This part joins a sloping control panel to the cast base of a benchtop machine, and houses the mains entry. Datum: machine axis, y to the front, z = 0 at the base's rim.

- Base: flat front face at y = 157.5, 194 mm wide at the rim and 190 mm at the top. M5 screws come through it from inside at x = ±70, z = 11 and 40. Wires pass an opening 120 mm wide.
- Panel: welded on between the sides, 191 mm across its flanges. It slopes from y = 209, z = 100.5 to y = 255.5, z = 20, then drops to z = 0. A wire channel about 100 mm wide rises from its top edge.
- The panel's circuit board has screws at x = ±66, driven from behind through the mounting plane at z = 55.
- The bowl overhead limits the height to z = 101.5.
- To fit: a rocker switch (28.5 × 22 mm cut-out), a cord grip (14 mm hole with 12.6 mm flats), a fuse holder (12.7 mm), a 6 mm grommet for wires going up, and an M4 earth stud.

Spills from above must not get in. Hands touch the sides. Yearly volume 1,000.

I fold the hood from one sheet of 1.5 mm DC01: a top, two cheeks, and a flange behind each cheek. It is laser cut, tumbled because hands meet its edges, welded to the panel and powder coated.

- **Top:** at z = 100.5, 1 mm under the bowl. It ends in a drip edge, cut out round the wire channel. The only opening it needs is the grommet hole, but spills could get in elsewhere. The bends leave a hole 3 mm square and 6 mm deep at each rear corner, the rear edge only butts against the base, and the panel and its channel stand up to 1.6 mm off the sheet. So both corners are welded shut and ground smooth, and the whole seam with panel and channel is welded tight. A bead of silicone goes along the rear edge before the hood is pushed against the base; afterwards the bowl leaves only 1 mm to reach it.
- **Cheeks:** 194 mm apart outside, in line with the base at its rim; at the top they stand 1.8 mm proud of it. Their front edges stand 1 mm ahead of the panel.
- **Rear flanges:** they reach in to x = ±60, exactly to the sides of the wire opening. Clinched M5 nuts take the screws from inside the base, so none shows. The flanges are notched at z = 55, so that a driver can reach the board's screws.
- **Mains entry:** the rocker sits in the cheek at x = -97. The cord grip is in the other one, with the fuse holder 28 mm above it, so the live wire has a short way to the fuse.
- **Earth:** the stud is on a rear flange.

The part in CadQuery (millimetres):

```python
"""Console hood.

The origin is the middle of the top's rear edge, on its upper face: y = 157.5, z = 100.5 from the brief's datum.
CONSOLE_Z, ROCKER_Z and FUSE_Z are heights over the bench, which lies 13.5 below the base's rim.
"""

from math import cos, radians, sin
import cadquery as cq

SHEET = 1.5


def polar(radius, angle):
    return radius * cos(radians(angle)), radius * sin(radians(angle))


def pair(x, *rest):
    return [(-x, *rest), (x, *rest)]


FOOT_H = 12
BASE_Z = FOOT_H + SHEET
NOSE_W = 194
NOSE_Y = 157.5
CONSOLE_SCREWS = [*pair(70, 11), *pair(70, 40)]  # x, height over the base's rim; they are driven from inside the base
HOOD_STUD = (-84, 26)
CLINCH_HOLE = {3: 4.2, 5: 6.4}
CONSOLE_Y = 209
CONSOLE_Z = 114
PANEL_TILT = 30
PANEL_L = 93
CONSOLE_H = CONSOLE_Z - BASE_Z
PANEL_DROP, PANEL_REACH = polar(PANEL_L, PANEL_TILT)
CHANNEL_W = 103
ROCKER_Y = 185
ROCKER_Z = 50
ROCKER_CUT = (22, 28.5)
GRIP_HOLE = 14
GRIP_FLATS = 12.6
FUSE_Z = 78
FUSE_HOLE = 12.7
GROMMET_AT, GROMMET_HOLE = (-42, 201), 6
PANEL_POSTS = [*pair(66, -14), *pair(66, -82), (13, -82)]
DRIVER_H = 55


def bend(plane, y, way, length):
    """A quarter bend at the right side, round a centre at height y of the plane; way (1 or -1) is its outer side in y."""
    x = NOSE_W / 2 - 2 * SHEET
    outer, inner = polar(2 * SHEET, 45), polar(SHEET, 45)
    return (
        plane.moveTo(x, y + way * 2 * SHEET)
        .threePointArc((x + outer[0], y + way * outer[1]), (x + 2 * SHEET, y))
        .lineTo(x + SHEET, y)
        .threePointArc((x + inner[0], y + way * inner[1]), (x, y + way * SHEET))
        .close()
        .extrude(length)
    )


t, depth = SHEET, CONSOLE_Y + 1 - NOSE_Y
flange_l, flange_h = 34, CONSOLE_H - 4 * t

# a drip edge, which fits round the channel's web
top = (
    cq.Workplane("XY")
    .box(NOSE_W - 4 * t, depth + t / 2, t, centered=(True, False, False))
    .translate((0, 0, -t))
    .cut(
        cq.Workplane("XY", origin=(0, depth, 0))
        .rect(CHANNEL_W - 4 * t + 0.5, 4 * t)
        .extrude(-t)
    )
)

side = (
    cq.Workplane("YZ", origin=(NOSE_W / 2, 0, 0))
    .polyline([
        (2 * t, -2 * t),
        (2 * t, -CONSOLE_H),
        (depth + PANEL_REACH, -CONSOLE_H),
        (depth + PANEL_REACH, -PANEL_DROP),
        (depth + 2, -2 * t - 0.5),
        (depth, -2 * t),
    ])
    .close()
    .extrude(-t)
)
front = (
    cq.Workplane("XY")
    .box(flange_l, t, flange_h, centered=False)
    .translate((NOSE_W / 2 - 2 * t - flange_l, 0, -CONSOLE_H))
    .edges("|Y and <X")
    .fillet(3)
)
# weld that closes the hole between the bends, drawn with flat faces
corner_x = NOSE_W / 2 - 2 * t
weld = (
    cq.Workplane("XY")
    .polyline([(corner_x, 0), (NOSE_W / 2, 2 * t), (corner_x, 2 * t)])
    .close()
    .extrude(-4 * t)
    .intersect(
        cq.Workplane("XZ")
        .polyline([(corner_x, 0), (corner_x + 4 * t, -4 * t), (corner_x, -4 * t)])
        .close()
        .extrude(-4 * t)
    )
)
sides = (
    side
    .union(bend(cq.Workplane("XZ", origin=(0, depth, 0)), -2 * t, 1, depth - 2 * t))
    .union(bend(cq.Workplane("XY", origin=(0, 0, -CONSOLE_H)), 2 * t, -1, flange_h))
    .union(front)
    .union(weld)
    .mirror("YZ", union=True)
)
hood = top.union(sides)

rim = cq.Workplane("XZ", origin=(0, 0, -CONSOLE_H))
hood = (
    hood
    .cut(rim.pushPoints(CONSOLE_SCREWS).circle(CLINCH_HOLE[5] / 2).extrude(-t))
    .cut(rim.pushPoints([HOOD_STUD]).circle(4 / 2).extrude(-t))
    # a driver reaches the panel board's upper screws through these notches
    .cut(rim.pushPoints([(0, DRIVER_H)]).slot2D(2 * PANEL_POSTS[1][0] + 12, 12).extrude(-t))
)

rocker = cq.Workplane("YZ", origin=(0, ROCKER_Y - NOSE_Y, ROCKER_Z - CONSOLE_Z))
grip = (
    rocker.circle(GRIP_HOLE / 2).extrude(NOSE_W)
    .intersect(rocker.rect(2 * GRIP_HOLE, GRIP_FLATS).extrude(NOSE_W))
)
hood = (
    hood
    .cut(rocker.rect(*ROCKER_CUT).extrude(-NOSE_W))
    .cut(grip)
    .cut(rocker.pushPoints([(0, FUSE_Z - ROCKER_Z)]).circle(FUSE_HOLE / 2).extrude(NOSE_W))
    .cut(
        cq.Workplane("XY", origin=(GROMMET_AT[0], GROMMET_AT[1] - NOSE_Y, 0))
        .circle(GROMMET_HOLE / 2)
        .extrude(-t)
    )
)

result = hood
```
